Seen from a low angle, the overhanging edge of a cargo robot's deck would show blocks, wires and sensor backs. Close it from below.

Datum: robot centre; x aft, y right, in mm. The robot's outline is 1000 x 680 with corners of radius 120; its sides are straight to x ±355 and then close in by 4°.
- Outer neighbour: the edge band's foot, whose inner edge runs 16 inside the outline.
- Inner neighbour: the waist cover, its wall lying 75 to 77.5 inside the outline and ending 4 below this part. It must slide out sideways underneath.
- Fixing points, M4 from below: (472, -198), (472, 106), (472, 198); the same three turned by 180°; (±110, ±312) and (±330, ±312).
- It carries only itself. Indoors, dry; 300 a year.

One closed ring does it, laser cut from 2 mm aluminium 5052 and powder coated. It has no joints to line up, and its fixing points are at most 304 mm apart, so thin sheet stays flat enough.

The outer edge runs 17 mm inside the robot's outline, about 1 mm clear of the band's foot. The inner edge runs at 78 mm, just past the inner face of the waist cover, so the ring roofs the whole thickness of the cover's top edge. That makes the ring 61 mm wide all round. The 4 mm gap between the two, which the cover needs to slide out, still shows from a low angle as a narrow slot.

The fourteen holes are 5 mm for M4 screws, because the points they meet sit on several separate parts whose errors add up. Flat sheet with button-head screws leaves the gap below free for the cover to slide out.

CAD program (build123d, mm):

```python
"""Soffit. Closes the band from below"""

import math
from build123d import *

SIDES = (-1, 1)
UP = (0, 0, 1)
DOWN = (0, 0, -1)
CLEAR = {3: 3.4, 4: 4.5, 5: 5.5, 6: 6.6, 8: 9, 10: 11}  # ISO 273, medium
LENGTH, WIDTH, CORNER = 1000, 680, 120
SEAM_X = 355
COVER = 2.5
DRAFT = 4  # on the walls of formed covers
SOFFIT_Z = 290
WAIST_IN = 75
CORNER_X = LENGTH / 2 - CORNER
SLOPE = math.tan(math.radians(DRAFT))
CORNER_Y = WIDTH / 2 - CORNER * math.hypot(1, SLOPE) - (CORNER_X - SEAM_X) * SLOPE
SOFFIT_T = 2
SOFFIT_IN = 17
BLOCK_SCREW_IN = 28
BLOCK_END_X, BLOCK_END_YS, BLOCK_MIDDLE_X = 330, (-198, 106, 198), 110  # the stop button has a block on each side


def rounded(corners):
    """A face through corners (x, y) or (x, y, radius)."""
    points, ends = [Vector(*c[:2]) for c in corners], []
    for k, corner in enumerate(corners):
        here = points[k]
        a, b = (points[k - 1] - here).normalized(), (points[(k + 1) % len(points)] - here).normalized()
        half, r = math.radians(a.get_angle(b)) / 2, corner[2] if len(corner) > 2 else 0
        ends.append((here + a * (r / math.tan(half)), here + (a + b).normalized() * (r / math.sin(half) - r), here + b * (r / math.tan(half))) if r else (here,))
    arcs = [Edge.make_three_point_arc(*e) for e in ends if len(e) == 3]
    lines = [Edge.make_line(e[-1], f[0]) for e, f in zip(ends, ends[1:] + ends[:1])]
    face = Face(Wire(arcs + lines))
    return face if face.normal_at().Z > 0 else -face


def end_line(inset):
    """The plan of the rear end, from seam to seam."""
    r = CORNER - inset
    y = CORNER_Y + r * (math.hypot(1, SLOPE) - SLOPE)
    return [(SEAM_X, inset - WIDTH / 2), (LENGTH / 2 - inset, -y, r), (LENGTH / 2 - inset, y, r), (SEAM_X, WIDTH / 2 - inset)]


def plan(inset):
    return rounded(end_line(inset) + [(-c[0], -c[1], *c[2:]) for c in end_line(inset)])


def at(x, y, z, axis=UP):
    return Location(Plane((x, y, z), z_dir=axis))


ENDS = [Rot(0, 0, 180), Rot(0, 0, 0)]  # front, rear
BLOCKS = [end * p for end in ENDS for p in [Pos(LENGTH / 2, y, 0) for y in BLOCK_END_YS]]
BLOCKS += [Pos(e * x, s * WIDTH / 2, 0) * Rot(0, 0, s * 90) for x in (BLOCK_END_X, BLOCK_MIDDLE_X) for s in SIDES for e in SIDES]
SOFFIT_SCREWS = [block * at(-BLOCK_SCREW_IN, 0, SOFFIT_Z, DOWN) for block in BLOCKS]

with BuildPart() as soffit:
    with BuildSketch():
        add(plan(SOFFIT_IN))
        add(plan(WAIST_IN + COVER + 0.5), mode=Mode.SUBTRACT)
    extrude(amount=SOFFIT_T)
    with Locations(*[Pos(0, 0, -SOFFIT_Z) * p for p in SOFFIT_SCREWS]):
        Hole(CLEAR[4] / 2 + 0.25)

result = soffit.part
```
